In a circuit breaker's closing mechanism this part pushes a crank round to close the contacts. It joins two hardened pins of 7.97 mm diameter, 52 mm apart, and swings on both. At each end it works between two steel plates with a clear gap of 6.75 mm. Each closing loads it with about 1 kN in compression within 30 ms. A short circuit can add a brief push, up to 4.5 kN in all. It must last 10,000 operations with grease applied at assembly, and the distance between the pins decides how far the contacts close. 3,000 a year.

This is a straight strut, so it is a flat link with round ends and no bends.

- Plate of 6.35 mm fills the 6.75 mm gap with 0.2 mm free on each side, which keeps the link upright between its neighbours.
- At 17 mm wide, the shank carries 4500 / (17 × 6.35) = 42 MPa. It is too short and thick to buckle at that stress.
- The holes are the harder-worked places: 4500 / (8 × 6.35) = 89 MPa of bearing pressure, and repeated blows. Tempered alloy steel keeps them from growing oval.
- Both holes are reamed to 8 mm, for 0.03 mm of play on the ground pins, since play here is lost closing travel.

At 3,000 a year laser cutting needs no tool and copes with tempered plate. Blackening protects the link without altering the bores.

The part in CadQuery (millimetres):

```python
"""Main link."""

import cadquery as cq

PLATE6 = 6.35
MAIN_LINK = 52

length = MAIN_LINK
width = 17
t = PLATE6
pin = 8

result = (
    cq.Workplane("YZ")
    .center(length / 2, 0)
    .slot2D(length + width, width)
    .extrude(t / 2, both=True)
    .cut(
        cq.Workplane("YZ")
        .pushPoints([(0, 0), (length, 0)])
        .circle(pin / 2)
        .extrude(t, both=True)
    )
)
```
